Under the laser optics, air jets blow spatter out through a window in the front of a square block. I want a roof over that stream, so that hot drops don't fly up onto the optics and camera.

Take the block's front face as datum, with heights from the window's upper edge. The window is 52 mm wide. Two M5 threads lie in the face, 26 mm above that edge and 29 mm to each side of the middle. A strut from above holds the outer end. Its M4 screw comes down on the middle line, 100 mm out from the face.

The head swings fast, so allow 3 g on the part's own weight. Steel drops will strike it from below all day, and the fitter should be able to scrape them off. One per robot, 400 a year.

The roof and its fixing can be one sheet with one bend. I laser-cut it from 2 mm brass C260 and fold it by 90° with a 3 mm inside radius. Steel spatter hardly sticks to brass, and brass carries the heat of a drop away quickly.

The roof reaches 117 mm from the block and is 112 mm wide. That is 30 mm more than the window on each side, so it covers a stream that widens by 14° each way. Its underside lies 6 mm above the window and leaves the air free.

The upright is 30 mm high. Its two 5.5 mm holes sit 20 mm above the roof's underside, clear of the bend. At the outer end a 4.5 mm hole takes the strut's screw, 17 mm from the edge.

The sheet weighs about 0.27 kg, so 3 g makes 8 N, shared by both ends. The corners are rounded to 5 mm for the fitter's hands.

CAD program (CadQuery, mm):

```python
"""Spatter shield.

The origin is the middle of the roof's outer edge, on its underside; x runs toward the block and z up.
The block's front face is at x = 117, and the window's upper edge at z = -6.
The places of the shield and its screws are given from the laser beam instead: there the face is at y = -38, and that edge at z = -166.
"""

import cadquery as cq

CLEARANCE = {3: 3.4, 4: 4.5, 5: 5.5, 6: 6.6, 8: 9, 10: 11, 12: 13.5, 16: 17.5}

SHIELD_SHEET, SHIELD_BEND, SHIELD_LONG = 2, 3, 112
bend_outer = SHIELD_SHEET + SHIELD_BEND
front = SHIELD_LONG + bend_outer

shield = (
    cq.Workplane("XZ")
    .lineTo(SHIELD_LONG, 0)
    .tangentArcPoint((front, bend_outer), relative=False)
    .lineTo(front, 30)
    .lineTo(front - SHIELD_SHEET, 30)
    .lineTo(front - SHIELD_SHEET, bend_outer)
    .tangentArcPoint((SHIELD_LONG, SHIELD_SHEET), relative=False)
    .lineTo(0, SHIELD_SHEET)
    .close()
    .extrude(56, both=True)
    .edges("(|Z and <X) or (|X and >Z)")
    .fillet(5)
)

# Clearance holes for the shield's screws and the strut's foot
shield = (
    shield.faces(">X")
    .workplane(origin=(0, 0, 0))
    .pushPoints([(-29, 20), (29, 20)])
    .hole(CLEARANCE[5])
    .faces("<Z")
    .workplane(origin=(8 + 9, 0, 0))
    .hole(CLEARANCE[4])
)

result = shield
```
